A camera head hangs in a U-shaped cradle that nods about a level axis. Two equal flat members, with 94 mm between them, join everything in it. 40 a year.

Datum: nodding axis x = 0, forward positive; middle y = 0. What each member joins:
- Two hub plates, 10 mm thick, at y = ±176: M4 threads at x = -30 and 28, 4 mm dowels at x = -38 and 35.
- The tilt drive's housing, 144 mm wide, x = -232 to -176: M4 at x = -187 and -220, dowels at x = -204, all at y = ±60.
- Two side webs: M4 at (-65, ±184) and (-174, ±140).

Room: 400 mm wide outside, nothing beyond 250 mm from the axis. Inside, ahead of x = -150, keep 130 mm free either side for the head.

Load: the drive turns one hub with up to 43 N m, which pulls or pushes one arm of each member with 430 N along x. Low mass matters.

All the joints lie in one plane, so I cut the bow from flat 7075-T6 plate, 6 mm thick. The laser gives the outline, the mill finishes holes and counterbores, and the part is anodised.

The arms are 28 mm wide and the back 56 mm, joined by large curves of 105 mm inside and 150 mm outside. The bow is 394 mm wide, 3 mm clear of its room on each side.

An opening on either side of the housing saves mass. The thinnest bar beside it is 7.5 mm wide. With half of the 430 N it bends by 215 N x 22 mm / 56 mm³ = 84 N/mm², and the arm's moment adds about 20. This alloy yields near 500.

The twelve M4 heads are sunk by 3 mm, which leaves 3 mm under each head. The six dowel holes are 4.02 mm, a slip fit, so that the dowels and not the screws set the hubs and housing square.

The model, in CadQuery:

```python
"""Cradle bow."""

import math

import cadquery as cq

BOTH = (-1, 1)
CLEAR = {3: 3.4, 4: 4.5, 5: 5.5, 6: 6.6, 8: 9, 10: 11}
CAP_HEAD = {3: 5.5, 4: 7, 5: 8.5, 6: 10, 8: 13, 16: 24}
DOWEL_SLIP = 4.02
HUB_IN, HUB_OUT = 171, 181
BOW_OUT, BOW_IN, BOW_TIP, BOW_BACK, BOW_THROAT, BOW_OUT_R, BOW_IN_R = 197, 169, 40, -232, -176, 150, 105
BOW_T = 6
BOW_SINK = 3
HUB_SCREW_X = (-30, 28)
LATTICE_AT = (-52, 189)
LATTICE_ANGLE = 22
LATTICE_SCREWS = (14, 132)
ROLL_SCREWS = [(x, s * 60) for x in (-187, -220) for s in BOTH]
HUB_DOWEL_X, ROLL_DOWELS = (-38, 35), [(-204, s * 60) for s in BOTH]


def mirrored(half):
    return [*half, *((-p[0], *p[1:]) for p in reversed(half))]


def bow_screws():
    angle = math.radians(LATTICE_ANGLE)
    lattice = [
        (LATTICE_AT[0] - x * math.cos(angle), s * (LATTICE_AT[1] - x * math.sin(angle)))
        for s in BOTH
        for x in LATTICE_SCREWS
    ]
    return ROLL_SCREWS + lattice + [(x, s * (HUB_IN + HUB_OUT) / 2) for x in HUB_SCREW_X for s in BOTH]


def hub_dowels(side=1):
    return [(x, side * (HUB_IN + HUB_OUT) / 2) for x in HUB_DOWEL_X]


def bow_dowels():
    return ROLL_DOWELS + hub_dowels(-1) + hub_dowels(1)


half = [(BOW_IN, BOW_THROAT, BOW_IN_R), (BOW_IN, BOW_TIP, 4), (BOW_OUT, BOW_TIP, 8), (BOW_OUT, BOW_BACK, BOW_OUT_R)]
outline = mirrored(half)

bow = cq.Workplane("XY").polyline([(x, y) for y, x, r in outline]).close().extrude(BOW_T)
for y, x, r in outline:
    bow = bow.edges(cq.selectors.NearestToPointSelector((x, y, BOW_T / 2))).fillet(r)

bow = (
    bow.faces(">Z")
    .workplane(origin=(0, 0, BOW_T))
    .pushPoints(bow_screws())
    .cboreHole(CLEAR[4], CAP_HEAD[4] + 1, BOW_SINK)
    .faces(">Z")
    .workplane(origin=(0, 0, BOW_T))
    .pushPoints(bow_dowels())
    .hole(DOWEL_SLIP)
)

for s in BOTH:
    window = (
        cq.Workplane("XY")
        .polyline([(-184, s * 76), (-221, s * 76), (-196, s * 120), (-174, s * 116)])
        .close()
        .extrude(BOW_T)
        .edges("|Z")
        .fillet(5)
    )
    bow = bow.cut(window)

result = bow
```
